Behind a robot's elbow is an opening through which a technician reaches a motor, a belt and the cable plugs. It needs a lid that comes off with a hex key.

- The opening is 72 mm wide and 90 mm high, in a flat milled face.
- M3 threads stand 40.5 mm to each side of the middle, at 5, 44 and 83 mm above the opening's lower edge.
- The flat face goes on for about 14 mm beside the opening, but only 3.5 mm above it.
- Cables lie as close as 2 mm below the face.
- A rubber gasket, 0.5 mm thick when squeezed, goes underneath.
- It keeps out dust and splashes, and carries no load but a hand's push.
- Yearly need: 300.

Cables just under the face rule out ribs or a folded rim on the inside, so the lid is a plain flat sheet. It is laser cut from 2 mm 5052 aluminium, which needs no tooling and stands up to a push of the hand.

It measures 89 × 96 mm with 7 mm corners. At the sides it overlaps the opening by 8.5 mm, which gives the screws their land. Above the opening it overlaps by only 3 mm, because the flat face ends soon after, and below by as much.

Six 3.4 mm holes take M3 button screws. There are none along the top and bottom edges, where the land is too narrow. The sheet must press the gasket there from its corners, so sealing at those two edges has to be tested with a splash.

The part in build123d (millimetres):

```python
"""Elbow lid, drawn flat with y up. The origin is midway across the opening, 17 mm above its lower edge."""

from typing import NamedTuple
from build123d import *

CLEAR = {2.5: 2.9, 3: 3.4, 4: 4.5, 5: 5.5, 6: 6.6, 8: 9}


def box_corners(a0, a1, b0, b1):
    return [(a0, b0), (a1, b0), (a1, b1), (a0, b1)]


LID = 2
GASKET_SHEET = 0.6
ELBOW_WINDOW = (-36, 36, -17, 73)
ELBOW_LID_SCREWS = [(x, z) for x in (-40.5, 40.5) for z in (-12, 27, 66)]


def rounded(corners, radius):
    with BuildSketch() as outline:
        with BuildLine():
            Polyline(*corners, close=True)
        make_face()
        if radius:
            fillet(outline.vertices(), radius)
    return outline.sketch


def disc(centre, radius):
    with BuildSketch() as outline:
        with Locations(centre):
            Circle(radius)
    return outline.sketch


def machine(features):
    """Cuts the features, in their order, from the part that is being built."""
    for feature in features:
        add(feature.tools(), mode=Mode.SUBTRACT)


class Flat(NamedTuple):
    """A piece cut from sheet: its outline, the openings in it and its thickness."""
    outline: Sketch
    openings: list
    thickness: float


def screw_holes(points):
    return [disc(point, CLEAR[3] / 2) for point in points]


def lid_and_gasket(outline, window, screws, more=()):
    return Flat(outline, screw_holes([*screws, *more]), LID), Flat(outline, [window, *screw_holes(screws)], GASKET_SHEET)


def framed(window, side, end, radius):
    x0, x1, z0, z1 = window
    return rounded(box_corners(x0 - side, x1 + side, z0 - end, z1 + end), radius)


ELBOW_LID, ELBOW_GASKET = lid_and_gasket(framed(ELBOW_WINDOW, 8.5, 3, 7), framed(ELBOW_WINDOW, 0, 0, 6), ELBOW_LID_SCREWS)
flat = ELBOW_LID
features = ()

with BuildPart() as piece:
    with BuildSketch():
        add(flat.outline)
        add(flat.openings, mode=Mode.SUBTRACT)
    extrude(amount=flat.thickness)
    machine(features)

result = piece.part
```
